Three loop-end strings of a dulcimer hook onto one anchor at its tail and must come off by hand. The anchor sits in a 9.5 mm bore that runs through a 9 mm cherry end cap and on through a 25 mm cherry block behind it; it should also align the cap while the glue sets. Together the strings pull 240 N, almost straight up along the cap's face toward a guard 45 mm above the bore. Up to 40 mm beyond the cap is free. One per instrument, 60 a year, kept under tension indoors for years.

A spool shape holds the strings, each noosed through its own end loop, without hooks or screws, and it can be turned in one piece. I choose maple, which is harder than the cherry around it and turns cleanly.

The shank is 9.4 mm, 0.1 mm under the bore for glue, and 28 mm long: through the cap and 19 mm into the block, so it works as the cap's dowel. Its end is chamfered to start easily.

Outside, the knob is 20 mm across and 20 mm long. A cove narrows to 10.5 mm at 9.75 mm from the cap, and the loops settle there. The 4 mm flange beyond keeps them on, and its outer edge is rounded at 1.5 mm for fingers.

Bending is greatest about where the shank enters the cap: 240 N x 9.75 mm on a 9.4 mm round gives 29 MPa. Maple breaks near 100 MPa, which leaves a margin for long loading.

The part in CadQuery (millimetres):

```python
"""Tail pin."""

import cadquery as cq

GLUE = 0.1  # play round a glued dowel
CAP_T = 9
PIN_D = 20
PIN_WAIST_D = 10.5
PIN_OUT, PIN_COLLAR, PIN_FLANGE, PIN_EDGE_R = 20, 3.5, 4, 1.5
PIN_BORE_D, PIN_DEPTH, PIN_CHAMFER = 9.5, 19, 0.8
PIN_WAIST_AT = (PIN_COLLAR + PIN_OUT - PIN_FLANGE) / 2


def pin_line():
    """The tail pin's contour, in radius and length from the cap's face, from the knob to the shank's end."""
    r, shank, end = PIN_D / 2, (PIN_BORE_D - GLUE) / 2, -CAP_T - PIN_DEPTH
    return (
        cq.Workplane("XZ")
        .moveTo(0, PIN_OUT)
        .lineTo(r - PIN_EDGE_R, PIN_OUT)
        .tangentArcPoint((r, PIN_OUT - PIN_EDGE_R), relative=False)
        .lineTo(r, PIN_OUT - PIN_FLANGE)
        .threePointArc((PIN_WAIST_D / 2, PIN_WAIST_AT), (r, PIN_COLLAR))
        .lineTo(r, 0)
        .lineTo(shank, 0)
        .lineTo(shank, end + PIN_CHAMFER)
        .lineTo(shank - PIN_CHAMFER, end)
        .lineTo(0, end)
        .close()
    )


contour = pin_line()
pin = contour.revolve(360, (0, 0, 0), (0, 1, 0))

result = pin
```
